Behind the sprung bumper of an automatic truck, a stiff member must join the bumper to its two guide rods; 60 are needed a year. The bumper's back is flat over a width of 812 mm and a height of 180, with 11 mm holes 355 mm to each side of the middle and 10 mm above the rods' level. The rods are 28 mm thick, 315 mm to each side, and slide straight back in fixed guides. Each has an upright 10 mm slotted spring pin (ISO 8752), 25 mm behind the bumper's back. Either end must be able to yield by 60 mm while the other stays out. The springs push back with 310 N in all.

When one end yields alone, the beam slants by 60 in 630 mm, and its pins would have to stand 2.9 mm further apart. One pin therefore runs in a plain 11 mm hole and the other in a slot of 15 x 11 mm, with 4 mm more length. Such a pin measures 10.5 to 10.8 mm before it is driven in, and springs open again outside the rod. A 10.5 mm hole could be up to 0.3 mm too tight, so that the pin binds and keeps one end from yielding alone; 11 mm leaves it at least 0.2 mm of play. The rods enter the back wall through openings of 40 x 30 mm, so they have 6 mm on each side to tilt.

Square tube suits this: 50 x 50 x 3 mm puts the pins at 25 mm and gives them an upper and a lower wall to bear in. Sawn to 780 mm, it stays within the bumper's flat part. The springs' 310 N at mid-span bend it to only 6 MPa.

Two 11 mm holes run through front and back for the bumper's screws. Round each screw, a sleeve 18 mm thick and 43.8 mm long goes in from the tube's open end and keeps the walls from being crushed. S235 is enough, and the tube needs only sawing, drilling and slotting.

CAD program (OpenSCAD, mm):

```openscad
// Bumper beam. It is drawn along z from its middle, at the rods' level and 25 mm behind the bumper's back.
// On the truck x points to the rear and y up; the directions named below are only the program's own axes.

$fn = 96;
eps = 0.01;

SIDES = [-1, 1];
CLEAR_10 = 11;
BUMPER_LOW = 30;
BUMPER_H = 180;
BUMPER_Z = BUMPER_LOW + BUMPER_H / 2;
ROD_X = 315;
STIFFENER_W = 50;
STIFFENER_WALL = 3;
STIFFENER_HALF = 390;
ROD_HOLE = 30;
ROD_SLOT = 40;
PIVOT_HOLE = 11;  // the 10 mm spring pins measure up to 10.8 outside the rods
PIVOT_SLIDE = 4;
BUMPER_BOLTS = [for (s = SIDES) [s * 355, 130]];

half = STIFFENER_W / 2;
through = STIFFENER_W + 2 * eps;

module rounded_rectangle(width, height, r) {
    offset(r = r) square([width - 2 * r, height - 2 * r], center = true);
}

// Hollow section along z.
module box_tube(width, height, wall, start, end) {
    translate([0, 0, start])
        linear_extrude(end - start)
            difference() {
                rounded_rectangle(width, height, 2 * wall);
                rounded_rectangle(width - 2 * wall, height - 2 * wall, wall);
            }
}

// Slot cutter, long in x and centred on its depth.
module slot(length, width, depth) {
    hull()
        for (s = SIDES)
            translate([s * (length - width) / 2, 0, 0])
                cylinder(d = width, h = depth, center = true);
}

difference() {
    box_tube(STIFFENER_W, STIFFENER_W, STIFFENER_WALL, -STIFFENER_HALF, STIFFENER_HALF);

    for (s = SIDES)
        translate([half, 0, s * ROD_X])
            rotate([0, 90, 0])
                slot(ROD_SLOT, ROD_HOLE, 2 * (STIFFENER_WALL + eps));

    translate([0, 0, ROD_X + PIVOT_SLIDE / 2])
        rotate([0, 90, 90])
            slot(PIVOT_HOLE + PIVOT_SLIDE, PIVOT_HOLE, through);

    translate([0, 0, -ROD_X])
        rotate([90, 0, 0])
            cylinder(d = PIVOT_HOLE, h = through, center = true);

    for (bolt = BUMPER_BOLTS)
        translate([0, bolt[1] - BUMPER_Z, bolt[0]])
            rotate([0, 90, 0])
                cylinder(d = CLEAR_10, h = through, center = true);
}
```
